A palletising robot lifts 20 kg cartons, 400 × 300 mm, by vacuum. This part is the hollow body of its head, which joins 18 suction cups to one ejector at 0.6 bar below the room's pressure. From the centre, the cups have G1/8 threads and stand below in three rows 44 mm apart, six to a row at 54 mm. On top, a mounting plate takes four M6 screws on 60 × 110 mm, which must not let air in. The ejector, 88 mm wide and 22 mm high with a 40 mm wide back, is pushed in from one end and hangs from the ceiling. It has a Ø20 mm neck at the centre and M4 screws 20 and 60 mm from it. End caps take M5 screws on 114 × 34 mm. The carton's outline limits its size, and 200 are needed a year.

One closed chamber has to serve all the cups, and every joint in it is a leak. An extruded 6063 profile has no open seam, so just its ends and holes have to be sealed. It is 130 × 50 mm and sawn to 300 mm.

Floor and ceiling are 8 mm thick, enough for the cup threads. The vacuum bends them over about 100 mm of width with some 7 MPa, or 9 MPa across a row of cup holes.

Two ribs hang 7 mm from the ceiling where the M6 screws enter. With the ceiling they make 15 mm of metal, so threads 10 mm deep end blind and stay out of the vacuum. The ejector's back fits between the ribs. Solid corners, 15 mm square, hold the M5 threads for the caps.

Shallow grooves, 5 mm wide and 1.5 mm deep, run along the sides and the top. The underside has none: a pair like the top's, 43 mm from its middle, would cut across the seats of the 12 cups in the outer rows, which would leak there. So the underside is flat and the floor 8 mm thick throughout. Cup, neck and screw holes are drilled in a jig.

CAD program (FreeCAD, mm):

```python
"""Gripper body."""

import FreeCAD as App
import Part
from FreeCAD import Vector

PITCH = {3: 0.5, 4: 0.7, 5: 0.8, 6: 1, 8: 1.25, 10: 1.5, 12: 1.75, 16: 2, 20: 2.5}
TAP_DRILL = {3: 2.5, 4: 3.3, 5: 4.2, 6: 5, 8: 6.8, 10: 8.5, 12: 10.2, 16: 14, 20: 17.5}
CLEAR = {3: 3.4, 4: 4.5, 5: 5.5, 6: 6.6, 8: 9, 10: 11, 12: 13.5, 16: 17.5}
SUNK_HEAD, SUNK_BELOW = 2.24, 0.4  # ISO 10642 head over its thread; how far it lies under the face
G1_8 = {"d": 9.73}  # ISO 228
STEM_BOLTS = (60, 110)
GRIP_W = 130
GRIP_H = 50
GRIP_L = 300
GRIP_FLOOR = 8
GRIP_SCREWS = (114, 34)
GRIP_RIB, STEM_THREAD = (14, 7), 10  # ribs in the chamber keep the mounting plate's screws out of the vacuum
GRIP_GROOVE = 7.5
TOP_GROOVE = 43
EJECTOR = {"neck": 20, "screws": [(0, 20), (0, 60)]}  # hangs by its back between the chamber's ribs
CUP_GRID = (44, 54, 3, 6)


def grid(dx, dy, nx=2, ny=2):
    return [((i - (nx - 1) / 2) * dx, (k - (ny - 1) / 2) * dy) for i in range(nx) for k in range(ny)]


def at_height(points, z):
    return [Vector(x, y, z) for x, y in points]


def frame(origin, z):
    return App.Placement(origin, App.Rotation(Vector(0, 0, 1), z))


def drilled_depth(m, depth):
    return depth + 2.5 * PITCH[m]


def blind_thread(m, depth):
    """A tapped blind hole going down from z = 0, with the drill's run-out and point."""
    d, deep = TAP_DRILL[m], drilled_depth(m, depth)
    thread = Part.makeCylinder(m / 2, depth, Vector(0, 0, -depth))
    drill = Part.makeCylinder(d / 2, deep - depth, Vector(0, 0, -deep))
    point = Part.makeCone(0, d / 2, 0.3 * d, Vector(0, 0, -deep - 0.3 * d))
    return thread.multiFuse([drill, point]).removeSplitter()


def sunk_hole(m, depth):
    """Seat of an ISO 10642 screw, going down from z = 0."""
    d = SUNK_HEAD * m + 2 * SUNK_BELOW
    low = (CLEAR[m] - d) / 2
    head = Part.makeCone(CLEAR[m] / 2, d / 2 + 0.3, 0.3 - low, Vector(0, 0, low))
    shank = Part.makeCylinder(CLEAR[m] / 2, depth + low, Vector(0, 0, -depth))
    return head.fuse(shank).removeSplitter()


def gripper_outline():
    """Section of the extruded body about its middle: outside with two grooves in each side and in the top, and the vacuum chamber with its two ribs."""
    w, h, floor = GRIP_W / 2, GRIP_H / 2, GRIP_H / 2 - GRIP_FLOOR
    outside = [(w, GRIP_GROOVE - 2.5), (w - 1.5, GRIP_GROOVE - 1.5), (w - 1.5, GRIP_GROOVE + 1.5), (w, GRIP_GROOVE + 2.5), (w, h - 2), (w - 2, h)]
    groove = [(TOP_GROOVE + 2.5, h), (TOP_GROOVE + 1.5, h - 1.5), (TOP_GROOVE - 1.5, h - 1.5), (TOP_GROOVE - 2.5, h)]  # in the top only: the cups seal on the underside
    inside = [(w - 5, 8), (w - 7, 10), (w - 13, 10), (w - 15, 12), (w - 15, floor - 1), (w - 16, floor)]
    whole = lambda q: q + [(-x, y) for x, y in q[::-1]] + [(-x, -y) for x, y in q] + [(x, -y) for x, y in q[::-1]]
    x, (wide, deep), chamber = STEM_BOLTS[0] / 2, GRIP_RIB, whole(inside)
    rib = [(x + wide / 2 + 1, floor), (x + wide / 2, floor - deep), (x - wide / 2, floor - deep), (x - wide / 2 - 1, floor)]
    skin = whole(outside)
    return skin[:len(outside)] + groove + [(-u, v) for u, v in groove[::-1]] + skin[len(outside):], chamber[:len(inside)] + rib + [(-u, v) for u, v in rib[::-1]] + chamber[len(inside):]


def gripper_end_holes():
    return [frame(Vector(x, side * GRIP_L / 2, z), Vector(0, side, 0)) for side in (-1, 1) for x, z in grid(*GRIP_SCREWS)]


def extruded(outline):
    """Solid of a section in XZ over the length of the body."""
    points = [Vector(x, -GRIP_L / 2, z) for x, z in outline]
    return Part.Face(Part.makePolygon(points + points[:1])).extrude(Vector(0, GRIP_L, 0))


outside, chamber = gripper_outline()
body = extruded(outside).cut(extruded(chamber))

holes = [Part.makeCylinder(G1_8["d"] / 2, GRIP_H / 2, p) for p in at_height(grid(*CUP_GRID), -GRIP_H / 2)]
holes.append(Part.makeCylinder(EJECTOR["neck"] / 2, GRIP_H / 2))
holes += [sunk_hole(4, GRIP_FLOOR + 1).translated(p) for p in at_height(EJECTOR["screws"], GRIP_H / 2)]
holes += [blind_thread(6, STEM_THREAD).translated(p) for p in at_height(grid(*STEM_BOLTS), GRIP_H / 2)]
holes += [blind_thread(5, 14).transformed(place.toMatrix()) for place in gripper_end_holes()]

result = body.cut(holes).removeSplitter()
Part.show(result)
```
